On a digging ladder, two roller chains carry scoops up a slope. Each chain's loaded run needs a support underneath, so that the scoops' weight can't make it sag. Two a year.

Work from the middle of the run, on the chain's centreline. The chain is 08B: plates 11.8 mm high and 14.5 mm over the outer plates, moving at 0.25 m/s. The rail's flat wall stands beside it, with M6 threaded inserts whose heads end 11.8 mm from the chain's mid-plane. The inserts are 44 mm below the centreline, at -170, +30 and +120 along the run. Cross tubes meet the rail at -90 to -38 and at +150 to +176, starting 31 mm or more below the centreline. The sprockets leave about 500 mm of straight run.

Each support carries about 30 N. Grit is everywhere, and grease would hold it.

The chain has to slide dry on something that is kinder to it than metal, so I use acetal, cut on a router from 20 mm sheet. At 30 N and 0.25 m/s it hardly warms.

The strip is 460 mm long and 12 mm high. Its top lies 6.5 mm below the chain's centreline, 0.6 mm under the plates, so it touches only when the chain sags. Standing on the inserts' heads, 20 mm of thickness reaches from the rail to 8.2 mm past the chain's mid-plane, and so supports both rows of plates. Over the last 24 mm at each end the top falls away by 3 mm, so that an arriving link can't catch.

Three feet, 18 mm wide, reach down to the inserts with 6.6 mm holes and miss both cross tubes. Their roots are rounded to 6 mm, because a sharp corner in acetal starts a crack.

The model, in CadQuery:

```python
"""Wear strip. X and Y start from the middle of the run, on the chain's centreline; Z starts from the middle of the strip's thickness, 1.8 nearer the rail than the chain's mid-plane."""

import cadquery as cq

CLEAR = {3: 3.4, 4: 4.5, 5: 5.5, 6: 6.6, 8: 9}
LINK_H = 11.8
GRIP = 0.02
GUIDE_L = 460
GUIDE_PLAY = 0.6
GUIDE_RAMP = (24, 3)
GUIDE_REACH, GUIDE_FOOT_W, GUIDE_FILLET = 44, 18, 6
WEAR_T, WEAR_H, WEAR_FEET = 20, 12, (-170, 30, 120)
GUIDE_GAP = LINK_H + 2 * GUIDE_PLAY

end, top, (ramp, drop) = GUIDE_L / 2, -GUIDE_GAP / 2, GUIDE_RAMP
root = top - WEAR_H
feet = [(x, -GUIDE_REACH) for x in WEAR_FEET]

# The chain runs along X, and the feet reach toward the rail's middle at -Y.
strip = (
    cq.Workplane("XY")
    .polyline([(-end, root), (end, root), (end, top - drop), (end - ramp, top), (ramp - end, top), (-end, top - drop)])
    .close()
    .extrude(WEAR_T / 2, both=True)
)
legs = (
    cq.Workplane("XY")
    .pushPoints(feet)
    .rect(GUIDE_FOOT_W, GUIDE_REACH + root, centered=(True, False))
    .extrude(WEAR_T / 2, both=True)
)
toes = cq.Workplane("XY").pushPoints(feet).circle(GUIDE_FOOT_W / 2).extrude(WEAR_T / 2, both=True)

roots = cq.selectors.BoxSelector((1 - end, root - GRIP, -WEAR_T), (end - 1, root + GRIP, WEAR_T))
strip = strip.union(legs).union(toes).edges("|Z").edges(roots).fillet(GUIDE_FILLET)

result = (
    strip.faces(">Z")
    .workplane(origin=(0, 0, 0))
    .pushPoints(feet)
    .hole(CLEAR[6])
)
```
